To keep an air cylinder's two bearings apart at full stroke, a spacer rides on the rod ahead of the piston and stops against the front block. Datum: the end that meets the block; z runs toward the piston.

- The piston's front face is at z = 63.5 mm. A 32.58 mm hub stands 9.5 mm forward from it and must hold the spacer.
- A 25.4 mm rod runs through the middle. The barrel's bore is 50.8 mm.
- The block's face is flat round a hole that opens to 32.75 mm. Air for the return stroke enters through this hole, round the rod, from an 11.7 mm port drilling.
- When stopped, the return air must still reach the whole piston face.
- End load: 3.5 kN of thrust and a blow estimated at 9 kN.
- It moves with the load, so keep it light. 1,000 a year.

Seated on the block, a plain tube would shut the return air inside itself. Only about 337 mm² would then be pushed, or 233 N at 6.9 bar. Four 6.35 mm vents, 8 mm from the front, let air out to the rest of the piston. Together they give 127 mm², more than the port drilling's 108 mm².

Drawn 6061-T6 tube, 38.1 mm outside and 31.75 mm inside, needs little turning and weighs about 0.06 kg. It leaves 3.2 mm for air round the rod and 6.35 mm outside.

The rear is bored to 32.5 mm for a press fit of 0.08 mm on the hub. The bore is 11 mm deep, so the end face meets the piston before the hub bottoms. That face is the most heavily loaded place: 12.5 kN / 200 mm² = 63 MPa. The vents are drilled in a jig after turning.

The part in CadQuery (millimetres):

```python
"""Stop tube."""

import cadquery as cq

IN = 25.4
LEAD_IN = 0.5
STOP_D, STOP_BORE, STOP_L = 1.5 * IN, 1.25 * IN, 2.5 * IN
STOP_SEAT_D, STOP_SEAT_L = 32.5, 11
VENT_D, VENT_Z, VENTS = 1 / 4 * IN, 8, 4  # keep the whole piston face open to the head port at full stroke

tube = (
    cq.Workplane("XY")
    .circle(STOP_D / 2)
    .extrude(STOP_L)
    .faces(">Z")
    .workplane()
    .cboreHole(STOP_BORE, STOP_SEAT_D, STOP_SEAT_L)
    .faces("<Z or >Z")
    .edges()
    .chamfer(LEAD_IN)
)

vent = cq.Workplane("YZ", origin=(0, 0, VENT_Z)).circle(VENT_D / 2).extrude(STOP_D)
for i in range(VENTS):
    tube = tube.cut(vent.rotate((0, 0, 0), (0, 0, 1), i * 360 / VENTS))

result = tube
```
